For hours at a time, often in gloves, a hand closes round a pipette's polypropylene barrel below its finger hook, while the thumb pushes down with up to 35 N. Design the soft pad that fills the palm there, for 30,000 pipettes a year with one each: it lies in a lens-shaped recess, 0.8 mm deep, on the hook side of the 28 mm barrel, which runs from 45 to 113 mm above the barrel's foot and at 79 mm wraps round to 6 mm short of the barrel's mid-plane. The pipette may be no thicker than 30 mm from side to side, and the pad is wiped with 70% ethanol but never autoclaved.

The palm needs a soft, full shape that stays put under a gloved hand. TPE is moulded straight over the polypropylene barrel, in a grade that bonds to it, so there is no glue and no open joint for ethanol to enter.

The back is a long arc. It stands 19.2 mm from the barrel's axis at mid-height, 5.2 mm proud of the barrel, and falls to 0.15 mm proud at both ends. With the recess below it, the pad is 6 mm thick at the crown and about 1.5 mm thick 2 mm from its ends. Without the recess it would be half as thick there, and easier for fingers to peel up.

Across the barrel the surface is round too, and meets the sides within about 0.2 mm, so no ridge presses on the hand. The pad is 25.5 mm wide, which keeps it inside the 30 mm limit.

The model, in OpenSCAD:

```openscad
// Grip.

$fn = 96;

BARREL_R = 14;
TOP_Z = 124;
GRIP_Z = 79;
GRIP_L = 69;
GRIP_X = -19.1;
GRIP_EDGE_X = -6;
GRIP_SINK = 0.8;

// The lens that bounds the grip, seen from the side, with 1 degree of draft toward both sides of the barrel.
module grip_lens() {
    sag = BARREL_R + GRIP_EDGE_X;
    r = (pow(GRIP_L, 2) / 4 + pow(sag, 2)) / (2 * sag);
    w = BARREL_R + 1;
    flat_r = r - 0.2 + w * tan(1);
    difference() {
        translate([GRIP_EDGE_X - r, 0, GRIP_Z])
            rotate([90, 0, 0])
                rotate_extrude($fn = 720)
                    polygon([[0, -w], [flat_r, -w], [r - 0.2, 0], [flat_r, w], [0, w]]);
        cylinder(r = BARREL_R - GRIP_SINK, h = TOP_Z);
    }
}

axis = (pow(BARREL_R, 2) - pow(GRIP_X, 2)) / (2 * (GRIP_EDGE_X - GRIP_X));
low = GRIP_Z - GRIP_L / 2;
high = GRIP_Z + GRIP_L / 2;
end = -BARREL_R - 0.15;

// The barrel-shaped body, revolved about a vertical line at x = axis.
module grip_body() {
    bulge = end - (GRIP_X - 0.1);
    arc_r = (pow(GRIP_L / 2, 2) + pow(bulge, 2)) / (2 * bulge);
    half_angle = asin(GRIP_L / 2 / arc_r);
    belly_r = axis - (GRIP_X - 0.1);
    steps = 64;
    arc = [for (i = [0 : steps])
        let (a = half_angle * (2 * i / steps - 1))
        [belly_r - arc_r * (1 - cos(a)), GRIP_Z + arc_r * sin(a)]];
    translate([axis, 0, 0])
        rotate_extrude()
            polygon(concat([[0, low]], arc, [[0, high]]));
}

intersection() {
    grip_body();
    grip_lens();
}
```
